- Holds the front end of a model glider's tail boom between two side frames, and sets the tail level.
- Datum: boom axis, at the former's front face.
- Side frames: 1.5 mm plywood, inner faces 20.8 mm apart at the former's rear face, closing in aft at 3.7° each. Mortises centred on the axis, 5.04 mm high and 1.8 mm long.
- Boom lock: 11 mm sleeve passing aft, 14 mm flange in front, and a lug at the top, 2 mm wide and reaching 6.9 mm from the axis.
- Room: 10 mm above the axis, 7.3 mm below.
- Loads: 85 N up or down from the boom, and 0.1 N m in roll.
- Glued, inside a foam body. 10,000 a year.

The frames beside it are 1.5 mm plywood, so the former is too. It is laser-cut, with all its accuracy in one flat outline.

A tenon on each side, 5 mm high, enters the frames' mortises with 0.04 mm of play in height. The 85 N from the boom divides between the two. In shear each carries 43 / (5 × 1.5) = 5.7 MPa, which birch plywood stands. Over the tenons the piece is 23.7 mm wide, so they end flush in the frames.

The hole is 11.24 mm, 0.12 mm clear round the sleeve for glue. A notch above it, 2.05 mm wide, takes the lug. With 0.025 mm a side at about 6 mm from the axis, the lock can roll only about 0.2° while its sleeve is central in the hole. But the glue gap lets the sleeve lie 0.12 mm to one side, and the lock can then roll (0.12 + 0.025) / 6.9 = 0.021 rad, or 1.2°. So it must be glued in on a jig that centres the sleeve in the hole. Roll torque of 0.1 N m puts about 17 N on the notch's side.

The model, in CadQuery:

```python
"""Front former."""

import math
import cadquery as cq

PLY = 1.5
BRIDGE_X = 157
BRIDGE_LENGTH = 14
BAY_HALF = 19.5
FRAME_FROM = BRIDGE_X - BRIDGE_LENGTH / 2
FRAME_TOE = 3.7
BOOM_FROM = 266
SOCKET_D = 11
FLANGE_D = 14
FORMER_BELOW, FORMER_ABOVE, FORMER_TENON, LOCK_LUG = 7.3, 10, 5, 2


def tan(degrees):
    return math.tan(math.radians(degrees))


def frame_y(x):
    """The middle of the right side frame."""
    return BAY_HALF - PLY / 2 - (x - FRAME_FROM) * tan(FRAME_TOE)


def former(x, thickness):
    """The former that stands at x, with a tenon for each side frame; its own x points down."""
    inside = 2 * frame_y(x + PLY) - PLY
    body = (
        cq.Workplane("XY")
        .center((FORMER_BELOW - FORMER_ABOVE) / 2, 0)
        .rect(FORMER_BELOW + FORMER_ABOVE - 0.1, inside)
        .extrude(thickness)
        .edges("|Z")
        .fillet(2)
    )
    tenons = cq.Workplane("XY").rect(FORMER_TENON, inside + 2 * PLY - 0.1).extrude(thickness)
    socket = cq.Workplane("XY").circle(SOCKET_D / 2 + 0.12).extrude(thickness)
    return body.union(tenons).cut(socket)


def front_former(thickness):
    # the lock's lug sets the tail level
    lug = (
        cq.Workplane("XY")
        .center(-FLANGE_D / 2 + 1, 0)
        .rect(2.2, LOCK_LUG + 0.05)
        .extrude(thickness)
    )
    return former(BOOM_FROM, thickness).cut(lug)


result = front_former(PLY)
```
